The battery box of a driverless truck needs a lid: 100 a year, indoors, opened by hirers' staff.

Datum: top outer edge of the box's front wall, at mid-width; y rearward, z up, in mm. The box is 720 wide and 245 deep, and its rim is at z = 0. Battery cables rise to z = 36 inside.

- Two end plates, 2 mm thick, will be welded on to close the sides flush with the box.
- Two friction hinges at x = ±220 have their axis at y = 250, z = 0. Each takes two M4 screws, 11 either side of its middle, at z = 17. At 4 N m each, they must hold the lid at any angle.
- When shut, the lid must rest on the front wall, not on the rear one.
- A bow handle takes two M5 screws at 120 centres.
- Charging gas must escape through at least 45 cm² near the top of the box.

The hinges set the weight: together they hold 8 N m. A lid in 2 mm DC01 weighs about 3.5 kg, with its centre 129 mm in front of the axis when shut. That is 4.4 N m at most, which leaves room for end plates and handle.

The sheet is laser-cut and bent across its width into front wall, top, sloping rear edge and rear wall. It is 716 wide, so the 2 mm end plates bring it to 720. The top stands 45 above the rim, with its underside at 43, clear of the cables. The rear wall ends 0.5 above the rim, so the lid comes to rest on the front.

Ten slots of 64 × 8 in the front wall give 50 cm² for the gas. They face sideways, so things dropped on the lid do not fall in.

The handle's holes lie 35 behind the front edge, where the lever to the hinges is long. The four hinge holes are 6 wide, for the collars of M4 weld nuts.

The model, in build123d:

```python
"""Lid. The brief's datum lies at x = 0, y = 215, z = 705 here."""

import math
from build123d import *

CLEAR = {3: 3.4, 4: 4.5, 5: 5.5, 6: 6.6, 8: 9, 10: 11, 12: 13}  # clearance holes
WELD_HOLE = {4: 6, 5: 7}  # for the collars of DIN 929 nuts


def grid(us, vs):
    return [(u, v) for u in us for v in vs]


def both(u, middle=0):
    return (middle - u, middle + u)


def moved(points, by):
    return [(u + by[0], v + by[1]) for u, v in points]


HALF = 360
BOX_FRONT = 215
HEEL_Y = 460
BOX_TOP = 705
LID_VENTS = grid(range(-160, 161, 80), both(8, BOX_TOP + 18))
LID_TOP = 750
LID_T = 2
LID_GAP = 0.5
LID_HINGE_X = 220
LID_SECTION = [(BOX_FRONT, BOX_TOP), (BOX_FRONT, LID_TOP), (HEEL_Y - 38, LID_TOP), (HEEL_Y, LID_TOP - 15), (HEEL_Y, BOX_TOP + LID_GAP)]
HINGE_HOLES = grid(both(11), (17,))
HANDLE_Y, HANDLE_HOLES = 250, grid(both(60), (0,))


def plane_x(x):
    """Side view: (y, z), facing right."""
    return Plane.YZ.offset(x)


def plane_y(y):
    """Front view: (x, z), facing the front."""
    return Plane.XZ.offset(-y)


def on(plane, points, flip=False):
    """Places at points of a plane, with z along its normal, or against it."""
    return [plane.location * Pos(*p) * Rot(180 * flip, 0, 0) for p in points]


def outline(*corners):
    """A face from corners (u, v) or (u, v, radius)."""
    points, edges, ends = [Vector(c[0], c[1]) for c in corners], [], []
    for k, corner in enumerate(corners):
        p, r = points[k], corner[2] if len(corner) > 2 else 0
        a, b = (points[k - 1] - p).normalized(), (points[(k + 1) % len(points)] - p).normalized()
        half = math.acos(max(-1, min(1, a.dot(b)))) / 2
        ends.append((p + a * (r / math.tan(half)), p + b * (r / math.tan(half))))
        edges.append([Edge.make_three_point_arc(ends[k][0], p + (a + b).normalized() * (r / math.sin(half) - r), ends[k][1])] if r else [])
    for k in range(len(corners)):
        start, end = ends[k][1], ends[(k + 1) % len(corners)][0]
        if (end - start).length > 1e-6:
            edges[k].append(Edge.make_line(start, end))
    face = Face(Wire([e for run in edges for e in run]))
    return face if face.normal_at().Z > 0 else -face


def rectangle(u0, u1, v0, v1, r=0):
    return outline((u0, v0, r), (u1, v0, r), (u1, v1, r), (u0, v1, r))


def strip(t, r, *points):
    """The section of a bent sheet, inner radius r. The points lie on one face; the metal lies to their left."""
    ways = [(Vector(*b) - Vector(*a)).normalized() for a, b in zip(points, points[1:])]
    near, far = [], []
    for k, p in enumerate(points):
        a, b = ways[max(k - 1, 0)], ways[min(k, len(ways) - 1)]
        q = Vector(*p) + Vector(-a.Y - b.Y, a.X + b.X) * (t / (1 + a.dot(b)))
        radii = (0, 0) if a is b else (r + t, r) if a.cross(b).Z > 0 else (r, r + t)
        near.append((*p, radii[0]))
        far.append((q.X, q.Y, radii[1]))
    return outline(*near, *far[::-1])


CUT = Mode.SUBTRACT


def rounds(d, points, start, end, plane=Plane.XY, mode=Mode.ADD):
    """Cylinders from start to end along a plane's normal."""
    with Locations(*on(plane.offset((start + end) / 2), points)):
        Cylinder(d / 2, abs(end - start), mode=mode)


def holes(d, points=((0, 0),), start=-4000, end=4000, plane=Plane.XY):
    rounds(d, points, start, end, plane, CUT)


def hinge_holes(xs, edge, way):
    return [(x + u, edge + way * v) for x in xs for u, v in HINGE_HOLES]


with BuildPart() as lid:
    extrude(plane_x(LID_T - HALF) * strip(LID_T, 2, *LID_SECTION[::-1]), 2 * (HALF - LID_T))
    holes(WELD_HOLE[4], hinge_holes(both(LID_HINGE_X), BOX_TOP, 1), -HEEL_Y, 10 - HEEL_Y, Plane.XZ)
    holes(CLEAR[5], moved(HANDLE_HOLES, (0, HANDLE_Y)))
    for x, z in LID_VENTS:
        extrude(plane_y(BOX_FRONT + LID_T) * rectangle(*both(32, x), *both(4, z), 3), LID_T, mode=CUT)

result = lid.part
```
